Floor plate of a bench-top liquid dispenser; it carries every other assembly and catches spills. Datum: middle of the rear edge, top face; (x forward, y right), mm.

- M4 threads stand above it in: bulkhead (66, -120/-75/-20/90); brace (78/94, -100); motor plate (90, 116/164); housing blocks (8.5, ±10/±150/±170) and (114/134, ±179.5); belt idler (98, -140/-120), adjustable by 4 along y.
- M3 likewise: lugs (224, -105.5/-80.5), (223, 90/100), (263, 68/94); splash guard (154, 0/±85/±170); sensor (125, 127.5/137.5).
- Screwed from above: rail, eight M3 at pitch 25 about (135, 5); roller posts, M3 (138, ±119); earth, M4 (45, -50).
- Stop pins, 6 mm: (135, -95.5/105.5).
- Feet below, M3: (24/260, ±135).
- Hold 30 mL spilt within x 180 to 278, y ±167. Drain what passes the guard's ends, y ±185.
- Carry 12 kg. Resist buffers and 70% ethanol.
- At most 420 x 350.
- 300 a year.

The plate has to locate a dozen assemblies and hold a spill, so it is one piece of 6061 aluminium, milled from above, turned over only for the feet's threads, and coated with fluoropolymer against buffers and ethanol. The coating insulates, and would also tighten the threads and pin seats: these, and a circle of 10 mm about the earth screw, are masked, as otherwise the plate might go unearthed.

A gutter 12 mm wide and 5 mm deep surrounds the work area. With R4 along both sides of its floor its section is 53 mm², and over about 906 mm of length it holds 48 mL, against the 30 asked. The radii also let a cloth reach the whole floor.

The six lug screws, though, pass through the work area in 3.4 mm holes, and a spill, above all of ethanol, would creep under the lugs and out past the screws, whatever the gutter holds. Each of these screws therefore has an M3 sealing washer, its rubber EPDM, under its head, against the plate's underside. With a washer 1 mm thick, a screw 14 mm long still has 14 - 10 - 1 = 3 mm of thread in its lug, one diameter.

At 10 mm of thickness the rail's holes, 8.5 mm deep, stay blind. Strength needs less: 118 N midway between feet 236 mm apart, taken by the gutter's 5 mm floor alone, gives 118 x 236 / 4 / (360 x 5² / 6) = 5 MPa.

Slots of 9 x 4.5 mm let the idler move to tension the belt. Two more, just behind the guard's ends, are the drains.

The model, in CadQuery:

```python
"""Base."""

import cadquery as cq

PRESS = 0.02
WIDTH, DEPTH, BOW, BASE_T = 380, 300, 10, 10
ISLAND_X, ISLAND_Y, GUTTER_W, GUTTER_H, GUTTER_R = (180, 279, 287), 168, 12, 5, 4
FEET = [(x, y) for x in (24, 260) for y in (-135, 135)]
LUG_W = 8
LONG_LUG, SHORT_LUG, ARCHED_LUG = (224, -93, 33), (223, 95, 18), (263, 81, 34)  # x, y, length
LUG_HOLES = [(x, y + s * (length - LUG_W) / 2) for x, y, length in (LONG_LUG, SHORT_LUG, ARCHED_LUG) for s in (-1, 1)]
GUARD_X = 154
GUARD_YS = (-170, -85, 0, 85, 170)
SCUPPERS = [(145, -181), (145, 181)]  # what passes the splash guard's ends falls through these
BACK = 1
SIDE = 189.5
WALL = 4
REAR_T = 1.5
FIXING = (12, 30, 15)
FIXING_PITCH = 20
SIDE_SCREW_X = 124
REAR_SCREW_YS = (-160, 0, 160)
REAR_FIXING_HOLES = [(BACK + REAR_T + FIXING[0] / 2, y + s * FIXING_PITCH / 2) for y in REAR_SCREW_YS for s in (-1, 1)]
SIDE_FIXING_HOLES = [(SIDE_SCREW_X + a * FIXING_PITCH / 2, s * (SIDE - WALL - FIXING[0] / 2)) for s in (-1, 1) for a in (-1, 1)]
FIXING_HOLES = REAR_FIXING_HOLES + SIDE_FIXING_HOLES
EARTH_SCREW = (45, -50)
BULKHEAD_X = 70
BULKHEAD_T = 8
BRACE_Y = -100
BRACE_FEET = (8, 24)
RAIL_PITCH = 25
RAIL_X, RAIL_Y, STAGE_RAIL = 135, 5, 195
STOP_SEAT, STOP_PINS = 7, [(RAIL_X, RAIL_Y + s * (STAGE_RAIL / 2 + 3)) for s in (-1, 1)]
DRIVE_Y = 140
IDLER_Y = -130
MOTOR_PLATE_X = 90
IDLER_POST_X = 98
MOTOR_FEET = (-24, 24)
IDLER_FEET = (-10, 10)
CAMS = [(138, -119), (138, 119)]
SENSOR_HOLES = (14, 24)
HOME_SENSOR = (125, 113.5)
PITCH = {2.5: 0.45, 3: 0.5, 4: 0.7, 5: 0.8, 6: 1}
CLEAR = {2.5: 2.9, 3: 3.4, 4: 4.5}
TOP = cq.Workplane("XY")
BOTTOM = cq.Workplane(cq.Plane((0, 0, -BASE_T), (1, 0, 0), (0, 0, -1)))  # its y runs towards -Y


def holes(body, points, d, depth, face=TOP):
    return body.copyWorkplane(face).pushPoints(points).circle(d / 2).cutBlind(-depth)


def tapped(body, points, d, depth, face=TOP):
    """Blind threads, with the tap drill two pitches deeper."""
    body = holes(body, points, d, depth, face)
    return holes(body, points, d - PITCH[d], depth + 2 * PITCH[d], face)


def reamed(body, points, d, depth, fit=-PRESS):
    """Blind seats for dowels."""
    body = holes(body, points, d + fit, depth)
    return holes(body, points, d - 0.2, depth + 0.5)


def rail_holes(length):
    count = round(length / RAIL_PITCH)
    return [(k - (count - 1) / 2) * RAIL_PITCH for k in range(count)]


STAGE_RAIL_HOLES = [(RAIL_X, RAIL_Y + a) for a in rail_holes(STAGE_RAIL)]
BULKHEAD_FEET = [(BULKHEAD_X - BULKHEAD_T / 2, y) for y in (-120, -75, -20, 90)]
IDLER_SLOTS = [(IDLER_POST_X, IDLER_Y + y) for y in IDLER_FEET]
BASE_M4 = FIXING_HOLES + BULKHEAD_FEET + [(MOTOR_PLATE_X, DRIVE_Y + y) for y in MOTOR_FEET] + [(BULKHEAD_X + x, BRACE_Y) for x in BRACE_FEET]
BASE_M3 = [(GUARD_X, y) for y in GUARD_YS] + [(HOME_SENSOR[0], HOME_SENSOR[1] + a) for a in SENSOR_HOLES]


def bowed(back, side, middle, half, depth):
    return (
        cq.Workplane("XY")
        .moveTo(side, half)
        .lineTo(back, half)
        .lineTo(back, -half)
        .lineTo(side, -half)
        .threePointArc((middle, 0), (side, half))
        .close()
        .extrude(-depth)
        .edges("|Z")
        .fillet(1.5)
    )


island = bowed(*ISLAND_X, ISLAND_Y, GUTTER_H)
gutter = (
    island.faces(">Z")
    .wires()
    .toPending()
    .offset2D(GUTTER_W)
    .extrude(-GUTTER_H, combine=False)
    .cut(island)
    .faces("<Z")
    .edges()
    .fillet(GUTTER_R)
)

base = bowed(0, DEPTH, DEPTH + BOW, WIDTH / 2, BASE_T).cut(gutter)
base = holes(base, BASE_M4, CLEAR[4], BASE_T)
base = holes(base, BASE_M3 + LUG_HOLES, CLEAR[3], BASE_T)  # sealing washers under the lug screws' heads keep a spill in

# threads and pin seats, all masked from the coating, with a circle of 10 about the earth screw
base = tapped(base, STAGE_RAIL_HOLES, 3, 7.5)
base = holes(base, CAMS, 3, BASE_T)
base = tapped(base, [EARTH_SCREW], 4, 7.1)
base = reamed(base, STOP_PINS, 6, STOP_SEAT)
base = tapped(base, [(x, -y) for x, y in FEET], 3, 6, BOTTOM)

# slots that tension the belt, and drains
result = (
    base.copyWorkplane(TOP)
    .pushPoints(IDLER_SLOTS + SCUPPERS)
    .slot2D(9, CLEAR[4], 90)
    .cutBlind(-BASE_T)
)
```
